- Needed: three a year, for a 3 lb combat robot that fights among chips and loose screws.
- Job: close the outer side of a belt channel, so that debris can't reach the moving belt.
- Datum: the front screw; distances rearward and up, in mm.
- Screws: 3.5 mm thread-forming, into bosses at (0, 0), (20, 1.2) and (55.6, 4.1).
- Opening in the arm: its edges lie 7.0 below and 8.5 above the front screw, 7.2 and 7.9 at the middle one, 8.3 and 6.0 at the rear one.
- The bosses end 2 mm inside the arm's outer face, and the belt's edge runs 2.2 mm further in.
- The wheel well begins 5.5 ahead of the front screw. A pulley flange turns 13.3 behind the rear one.
- It comes off whenever the belt is changed.

This is a cover that carries no drive load, so a flat strip is enough for the outer side. I make it 2 mm thick: it fills the step between the bosses and the arm's outer face, and leaves nothing but screw heads for an opponent to catch.

The outline is a slightly tapered quadrilateral, about 14 mm high, that follows the opening and stays at least 0.3 mm inside its edges. It ends short of the wheel well and 6.8 mm short of the turning flange. Its top edge runs parallel to the opening's, 0.4 mm below it. An edge 0.8 mm lower at its front end and 0.1 mm lower at its rear end would leave a gap that widens from 0.5 mm at the rear to 1.2 mm at the front, enough for a chip. The channel's ends stay open for the wheel and the pulley, so chips and loose screws can still get in there, and the belt must be looked over after each fight. No strip on the outer side can close these ends, so the need is met only along the side; whether that look is enough is for the lead engineer to decide. The corners have a 2.5 mm radius. Three 3.8 mm holes clear the screws.

PA12 by powder printing suits three pieces a year. A thin flat strip tends to warp in the powder bed, so it is built standing on edge.

The model, in CadQuery:

```python
"""Left strip.

x runs rearward and z up from the robot's blade axle at floor level, not from the front screw,
which is at x = 37.9, z = 10.7. The outer face lies at y = -74.5.
"""

import cadquery as cq

PAN_CLEAR = 3.8
ARM_Y = 74.5
STRIP_T = 2
STRIP_SCREWS = [(37.9, 10.7), (57.9, 11.9), (93.5, 14.8)]

left = (
    cq.Workplane("XZ", origin=(0, STRIP_T - ARM_Y, 0))
    .polyline([(33.5, 3.9), (100, 7.1), (100, 20.6), (33.5, 18.7)])  # the top edge leaves 0.4 to the opening's, against chips
    .close()
    .extrude(STRIP_T)
    .edges("|Y")
    .fillet(2.5)
    .faces("<Y")
    .workplane(origin=(0, -ARM_Y, 0))
    .pushPoints(STRIP_SCREWS)
    .hole(PAN_CLEAR)
)

result = left
```
